- Stiffens the free upper edge of a sliding door panel on a delivery robot, so that a hand or a bag can't push it in far.
- The panel: ABS, 3 mm thick, wrapped round both rear corners of the cabinet. It is held only near its lower edge.
- Datum: the midpoint between the two corner centres, which lie at x ±135. Y points to the rear.
- The panel's inner face is flat at y = 68 between the corners, and has R68 round each corner centre.
- The part lies against this inner face and moves with the panel, 300 up and down.
- Fixed sensor bars inside the cabinet reach out to y = 57, at x ±148 to ±157.
- ABS and the part expand differently with warmth.
- Indoors, out of sight, sometimes damp from cleaning.
- One a robot, 2,000 a year.

What the edge lacks is stiffness in a thin space, and steel has roughly 90 times that of ABS at the same section. A flat bar, 25 × 3, takes only 3 mm of depth behind the panel.

It follows the panel: 270 straight, then 65 degrees round each corner at an outer radius of 67.8. The curved ends matter, because they tie the flat rear wall to the stiff corners; a straight bar would end where the corners begin. The whole bow is 393 wide and weighs 0.25 kg.

Bending needs one radius, twice, in stock bar, so nothing is cut from sheet and wasted. Zinc plating keeps off rust from damp cloths.

The bow stays 0.2 inside the panel's face all along. That gap is for an elastic glue, which gives way as the ABS grows more than the steel, and leaves no screw heads on the visible side.

The part in CadQuery (millimetres):

```python
"""Lower door bow. The origin is the middle of the cabinet, 180 in front of the brief's datum; the bow's lower edge lies on z = 0."""

from math import cos, radians, sin
import cadquery as cq

width, length, corner = 430, 520, 80
half_w, half_l = width / 2, length / 2
tangent_y = half_l - corner
wall = 3
door_step = 9
door_inset = {"upper": 0, "lower": door_step}
bond = 0.2
bow_size = (3, 25)
bow_wrap = 65


def plan(inset):
    """The cabinet's outline, drawn in by an inset."""
    return (
        cq.Sketch()
        .rect(width - 2 * inset, length - 2 * inset)
        .vertices()
        .fillet(corner - inset)
        .reset()
    )


which = "lower"

inset, centre = door_inset[which] + wall + bond, half_w - corner
end = (centre + 2 * corner * sin(radians(bow_wrap)), tangent_y + 2 * corner * cos(radians(bow_wrap)))
half = [(centre, tangent_y), end, (end[0], length)]

outer = cq.Workplane("XY").placeSketch(plan(inset)).extrude(bow_size[1])
inner = cq.Workplane("XY").placeSketch(plan(inset + bow_size[0])).extrude(bow_size[1])
sector = (
    cq.Workplane("XY")
    .polyline(half + [(-x, y) for x, y in half[::-1]])
    .close()
    .extrude(bow_size[1])
)

result = outer.cut(inner).intersect(sector)
```
